At each end of a car's rear axle, a wheel shaft with its bearing and oil seal sits in an open bore. Something must keep them in when the wheel pulls outwards.

- The seal's steel case is 80.2 mm across and stands 3.3 mm proud of the housing's face. A 3.2 mm brake plate lies on that face, round the seal.
- The shaft turns in the middle, 50.8 mm across; the seal's lip must stay uncovered.
- Four 3/8 inch bolts stick out of the housing at 90.5 x 50.8 mm, with lock nuts.
- Outward pull: up to 5 kN.
- Brake dust, water and salt; nobody paints it.
- It must come off with hand tools.
- Yearly need: 3,000.

A flat plate over the four bolts is enough. Its inner ring bears on the seal's case, and since the case stands 0.1 mm above the brake plate, tightening the nuts squeezes seal and bearing and leaves them no float.

The 69 mm bore clears the shaft by 9 mm a side and still overlaps the case by 5.6 mm all round. Each bolt takes 5 / 4 = 1.25 kN. The plate is 6 mm S235, a stocked thickness, laser-cut and tumbled, then zinc-plated because it is never painted.

The holes are 10.5 mm, so the plate drops over all four bolts in spite of their scatter, and they are wider than the plate is thick, which suits the laser. The outline is 116 mm wide with rounded peaks above and below, symmetrical, so it fits either way round and on both sides.

The part in FreeCAD (millimetres):

```python
"""Retainer."""

import math

import FreeCAD as App
import Part
from FreeCAD import Vector

BOLT_GRID = (90.5, 50.8)
RETAINER_T = 6  # 1/4 inch plate is not stocked
RETAINER_W, RETAINER_SIDE, RETAINER_PEAK, RETAINER_BORE, RETAINER_HOLE = 116, 36, 49, 69, 10.5


def gable(half_w, peak, side, peak_r):
    """An outline with upright sides and a rounded peak above and below."""
    slope = math.atan2(peak - side, half_w)
    x = peak_r * math.sin(slope)  # where the slope meets the rounding
    y = peak - x * math.tan(slope)
    top = peak - peak_r * (1 / math.cos(slope) - 1)
    upper = Part.Arc(Vector(x, y, 0), Vector(0, top, 0), Vector(-x, y, 0)).toShape()
    lower = Part.Arc(Vector(-x, -y, 0), Vector(0, -top, 0), Vector(x, -y, 0)).toShape()
    left = Part.makePolygon(
        [Vector(-x, y, 0), Vector(-half_w, side, 0), Vector(-half_w, -side, 0), Vector(-x, -y, 0)]
    )
    right = Part.makePolygon(
        [Vector(x, -y, 0), Vector(half_w, -side, 0), Vector(half_w, side, 0), Vector(x, y, 0)]
    )
    return Part.Wire([upper] + left.Edges + [lower] + right.Edges)


outline = gable(RETAINER_W / 2, RETAINER_PEAK, RETAINER_SIDE, 40)

plate = Part.Face(outline).extrude(Vector(0, 0, RETAINER_T))
corners = [
    e
    for e in plate.Edges
    if abs(e.CenterOfMass.z - RETAINER_T / 2) < 1e-4 and abs(e.CenterOfMass.x) > RETAINER_W / 2 - 1e-4
]
plate = plate.makeFillet(6, corners)

holes = [Part.makeCylinder(RETAINER_BORE / 2, RETAINER_T + 2, Vector(0, 0, -1))]
for sx in (-1, 1):
    for sy in (-1, 1):
        position = Vector(sx * BOLT_GRID[0] / 2, sy * BOLT_GRID[1] / 2, -1)
        holes.append(Part.makeCylinder(RETAINER_HOLE / 2, RETAINER_T + 2, position))
plate = plate.cut(holes)

result = plate
Part.show(result)
```
